- Last sheet of a motor's rotor core. It completes a stack of 119 sheets, each 0.5 mm thick, that is pressed together inside the stamping die.
- Datum: rotor axis, first peg at 0°.
- The sheet before it has five pegs, 1.62 mm across and 0.25 mm high, evenly spaced on a 38.5 mm circle. They must hold this sheet.
- The next stack follows at once in the die and must come away freely.
- Shaft seat: 30 mm, knurled to 30.4 mm across the crests, pressed in.
- Ten magnets, bore 47 mm, each spanning 31°, are glued round it, centred at 18° and every 36° after that. They need even spacing and a thin glue line.
- A flat balance ring lies against its outer face.
- 20,000 a year.

This sheet has to hold on one side and let go on the other. I pierce five 1.6 mm holes right through it. The pegs before it press in with 0.02 mm of interference and end halfway through the 0.5 mm sheet. Its outer face stays flat, for the balance ring and for parting from the next stack.

It carries magnetic flux, so it is electrical steel, stamped in the same die as the stack. The holes lie midway between bore and rim, with about 3.4 mm of steel on each side.

The rim is 46.9 mm across, which leaves 0.05 mm of glue under the magnets. Ten small spacers, 1.8 mm wide and 0.8 mm high, stand in the gaps between magnets with about 0.12 mm free on each side.

The bore is 29.96 mm, a press fit on the seat: the knurl's crests are 0.44 mm larger and bite into it. The die pierces the bore first and blanks the rim at its last station, where the sheet drops onto the stack. Pilots hold the strip in place at each station, so bore and rim run true to each other.

CAD program (OpenSCAD, mm):

```openscad
// Rotor end lamination.

$fn = 360;

SHEET_T = 0.5;
INTERLOCK_D = 1.6;
POLES = 10;
MAGNET_BORE = 47;
BOND_LINE = 0.05;
ROTOR_CORE_D = MAGNET_BORE - 2 * BOND_LINE;
ROTOR_INTERLOCK_PCD = 38.5;
SPACER_W = 1.8;
SPACER_H = 0.8;
SPACER_R = 0.3;
PRESS = 0.04;
CORE_SEAT_D = 30;

module polar_copies(radius, count) {
    for (k = [0 : count - 1])
        rotate(360 * k / count)
            translate([radius, 0])
                children();
}

module rounded_rectangle(size, r) {
    offset(r = r)
        square([size[0] - 2 * r, size[1] - 2 * r], center = true);
}

// The last sheet of a stack is pierced at the interlocks, so that its face is flat.
module interlocks() {
    polar_copies(ROTOR_INTERLOCK_PCD / 2, POLES / 2)
        circle(d = INTERLOCK_D);
}

module rotor_outline() {
    difference() {
        union() {
            circle(d = ROTOR_CORE_D);
            polar_copies(ROTOR_CORE_D / 2, POLES)
                rounded_rectangle([2 * SPACER_H, SPACER_W], SPACER_R);  // space the magnets
        }
        circle(d = CORE_SEAT_D - PRESS);
    }
}

linear_extrude(height = SHEET_T)
    difference() {
        rotor_outline();
        interlocks();
    }
```
